A refrigerator's cooling coil sits on the roof in a box of rigid foam, made of two halves. Something must hold the halves down and protect them.

1. Datum: the box's centre, at the level of the fixing threads' heads.
2. The box is 600 x 400 mm at its joint, 208.5 mm up, and tapers from there by 1° on each side. Its top is at 272.5 mm when closed.
3. Two sponge seals, one under the box and one in its joint, hold the stack 6 mm higher until it is pressed down.
4. M4 threads in the roof at x = ±311, y = ±150.
5. Pipes and cables leave through the front at the joint. The largest is a lagged pipe, whose top is at 221.5 mm.
6. Room: 280 mm high, x = ±340.
7. It comes off for service. Dry machine space, out of sight.
8. 1,500 a year.

Because the cover is out of sight and dry, 0.8 mm galvanised sheet needs no paint. It is folded as a wide strap: a top, two full side walls and two 20 mm feet, each with two 4.8 mm holes.

The height does the sealing. The inside is 272.5 mm high, so when the feet reach the roof threads the stack has been pressed down by just the 6 mm that the seals need. Nobody has to judge the screws' torque. The inside width is 601 mm, 0.5 mm clear of the foam on each side.

Front and rear stay open below, so the cover lifts off without touching pipes or cables. A 50 mm lip at each end stiffens the top across its 600 mm span and holds the upper half in place. The lip ends at 222.5 mm, 1 mm above the lagged pipe. Inside, the two lips are 400 mm apart; the box's taper leaves each 0.2 mm clear at its lower edge, and more above.

The model, in CadQuery:

```python
"""Deck cover."""

import cadquery as cq

ROOF = 1853
SKIN = 0.8
LAP = 20
CLEAR = 4.8
NUT_HEAD = 0.5
SEAT = ROOF + NUT_HEAD  # what is screwed to the roof stands on the rivet nuts' heads
DECK = (600, 400)
DECK_TOP = 2126
STRAP_SCREWS = (622, 300)

x, y, height = DECK[0] / 2 + 0.5, DECK[1] / 2, DECK_TOP - SEAT

# Top, two sides and the laps on the roof; inside bend radii are one thickness
part = (
    cq.Workplane("XZ")
    .polyline([
        (-x - LAP, 0), (-x, 0), (-x, height), (x, height), (x, 0), (x + LAP, 0),
        (x + LAP, SKIN), (x + SKIN, SKIN), (x + SKIN, height + SKIN),
        (-x - SKIN, height + SKIN), (-x - SKIN, SKIN), (-x - LAP, SKIN),
    ])
    .close()
    .extrude(y - SKIN, both=True)
    .edges("|Y exc (<X or >X or <Z or >Z)").fillet(SKIN)
    .edges("(|Y and (<Z or >Z)) exc (<X or >X)").fillet(2 * SKIN)
)

# Top and the two short aprons
aprons = (
    cq.Workplane("YZ")
    .polyline([
        (-y, height - 50), (-y, height), (y, height), (y, height - 50),
        (y + SKIN, height - 50), (y + SKIN, height + SKIN),
        (-y - SKIN, height + SKIN), (-y - SKIN, height - 50),
    ])
    .close()
    .extrude(x - SKIN, both=True)
    .edges("|X exc (<Z or >Z)").fillet(SKIN)
    .edges("|X and >Z").fillet(2 * SKIN)
)

# Screw holes in the laps
result = (
    part.union(aprons)
    .copyWorkplane(cq.Workplane("XY"))
    .rarray(*STRAP_SCREWS, 2, 2)
    .circle(CLEAR / 2)
    .cutBlind(SKIN)
)
```
